- Sits on a servo motor's shaft and drives the large wheel that turns a robot arm about its upright axis.
- Datum: the motor's flange face, measured down the shaft.
- Shaft: 22 mm diameter, 45 mm long, with a 6 mm key standing 2.5 mm proud from 11.5 to 43 mm.
- Wheel: 92 teeth, module 2, axis 120 mm away, teeth from 32 to 46 mm.
- The motor goes in with the pinion already fitted, through a 66 mm hole; there is room down to 49 mm.
- Torque 4.8 N m steady and 14.4 N m peak, both ways, at 3,000 rpm, in grease.
- No tooth grinding in our shop.
- Yearly need: 120.

Module 2 at 120 mm from a 92-tooth wheel gives 28 teeth. The tip diameter is then 60 mm, which passes the 66 mm hole with the motor.

The toothed part is 20 mm wide and covers the wheel's 14 mm with some to spare at each side. A 42 mm hub continues toward the motor and brings the length to 38 mm, so the whole key is used. At peak the key's side sees 14.4 / 0.011 / (2.5 × 31.5) ≈ 17 MPa.

An M6 set screw in the hub presses on the key's back and stops the pinion sliding. It has about 7 mm of thread there.

The blank is turned from 16MnCr5, broached for the key, tapped and hobbed. The teeth are then case hardened and left unground, and only the bore is ground, since it decides how true the teeth run.

CAD program (CadQuery, mm):

```python
"""J1 pinion. z = 0 is its lower end, 47 mm down the shaft from the motor's flange face; z runs up toward the motor."""

import math
import cadquery as cq

KEY_PLAY = 0.3  # over the back of a key
LEAD_IN = 0.8


def key_top(shaft, key):
    """From a shaft's axis to the back of its DIN 6885 key."""
    return shaft / 2 + {3: 1.2, 5: 2, 6: 2.5, 10: 3}[key]


MAIN_SERVO_SHAFT = 22
MAIN_SERVO_KEY = 6
GEAR_MODULE = 2
J1_PINION_TEETH = 28
GEAR_BACKLASH = 0.08
J1_PINION_W = 20
J1_PINION_L = 38
J1_PINION_HUB = 42
J1_SET_Z = 30


def involute(teeth, pitch_r, module, backlash, pressure=20):
    """The outline of a gear with a tooth on +x."""
    base, root, tip = pitch_r * math.cos(math.radians(pressure)), pitch_r - 1.25 * module, pitch_r + module

    def unrolled(r):
        a = math.acos(min(base / r, 1))
        return math.tan(a) - a

    def flank(r):
        return math.pi / (2 * teeth) - backlash / (2 * pitch_r) + unrolled(pitch_r) - unrolled(r)

    def at(r, a):
        return (r * math.cos(a), r * math.sin(a))

    foot = max(base, pitch_r - module)
    gap = math.pi / teeth
    side = [(root, (2 * flank(foot) + gap) / 3), *((r, flank(r)) for r in (foot, (foot + tip) / 2, tip))]
    outline = cq.Workplane("XY").moveTo(*at(root, -side[0][1]))
    for k in range(teeth):
        mid = 2 * k * gap
        up = [at(r, mid - a) for r, a in side]
        down = [at(r, mid + a) for r, a in side[::-1]]
        outline = (
            outline.lineTo(*up[1])
            .threePointArc(up[2], up[3])
            .threePointArc(at(tip, mid), down[0])
            .threePointArc(down[1], down[2])
            .lineTo(*down[3])
            .lineTo(*at(root, mid + 2 * gap - side[0][1]))
        )
    return outline.close()


hub = cq.Workplane("XY").circle(J1_PINION_HUB / 2).extrude(J1_PINION_L)
keyway = cq.Workplane("XY").box(
    key_top(MAIN_SERVO_SHAFT, MAIN_SERVO_KEY) + KEY_PLAY,
    MAIN_SERVO_KEY,
    J1_PINION_L,
    centered=(False, True, False),
)
set_hole = cq.Workplane("YZ", origin=(J1_PINION_HUB / 2, 0, J1_SET_Z)).circle(6 / 2).extrude(-J1_PINION_HUB / 2)

pinion = (
    involute(J1_PINION_TEETH, GEAR_MODULE * J1_PINION_TEETH / 2, GEAR_MODULE, GEAR_BACKLASH)
    .extrude(J1_PINION_W)
    .union(hub)
    .faces(">Z")
    .workplane()
    .hole(MAIN_SERVO_SHAFT)
    .faces(">Z")
    .edges(cq.selectors.RadiusNthSelector(0))
    .chamfer(LEAD_IN)
    .cut(keyway)
    .cut(set_hole)
)

result = pinion
```
